Please design the insulation for the two long sides of a tube block in a laboratory shaker. It must close the open bays in each side, so that air cannot circulate between them and the cover.

Take x = 0, z = 0 at the middle of the side's lower edge. The aluminium side is 92 mm wide and 28 mm high, with 2 mm radii on its upright corners. Three bays, 16 mm wide and 7 mm deep, stand at x = -27, 0 and 27; they are open below and end at z = 25. Below z = 4 the block is only 68 mm wide.

A sealing frame ends at z = 0 and a gasket starts at z = 25.5; close up to both. The cover is lowered over the finished block. Its wall then stands 2.8 mm from the side at z = 0 and 2.17 mm at z = 25.5.

The block runs from 12 °C below room temperature to 95 °C, and may reach 135 °C in a fault. Dew is possible. It orbits at 1 mm radius and up to 1,400 rpm. We need 4,000 a year.

A plain rectangle does this job: 88 x 25.5 x 2 mm, with 1 mm corner radii, cut on a steel-rule die from self-adhesive, closed-cell silicone sponge. Silicone stands the 135 °C of a fault, where polyethylene foam would soften, and closed cells do not soak up dew.

The 88 mm is the flat part of the side, 92 - 2 x 2, so the ends do not have to bend round the corners. The height fills the space from frame to gasket and laps the bays' tops by 0.5 mm.

At 2 mm thick it clears the cover by 0.17 mm at the top and 0.8 mm at the bottom. A 3 mm sheet would be squeezed by 0.8 mm at its top edge and would drag as the cover comes down.

Adhesive is enough, although it grips only the metal round the bays. Even as solid silicone the pad would weigh about 5 g, and the orbit would pull it with 0.005 x 0.001 x 146.6² = 0.1 N.

The model, in build123d:

```python
"""Long foam, lying flat. The origin is the middle of its glued face; y runs up the block's side, whose lower edge is at y = -12.75, and z points to the cover."""

from build123d import *

FLANGE_Z = 100
TOWER_Z = 133.5
COVER_WALL = 3
LIP_T = 2
GASKET = 3
BLOCK = (92, 79)
PELTIER_T = 4
PEDESTAL_H = 2
PAD_T = 2
SINK_TOP = FLANGE_Z - COVER_WALL
PEDESTAL_Z = SINK_TOP + PELTIER_T
BLOCK_Z, GASKET_Z = PEDESTAL_Z + PEDESTAL_H, TOWER_Z - LIP_T - GASKET
PAD_H = GASKET_Z - BLOCK_Z
size = (BLOCK[0] - 4, PAD_H)
radius = 1
thickness = PAD_T

with BuildPart() as p:
    with BuildSketch():
        RectangleRounded(*size, radius)
    extrude(amount=thickness)

result = p.part
```
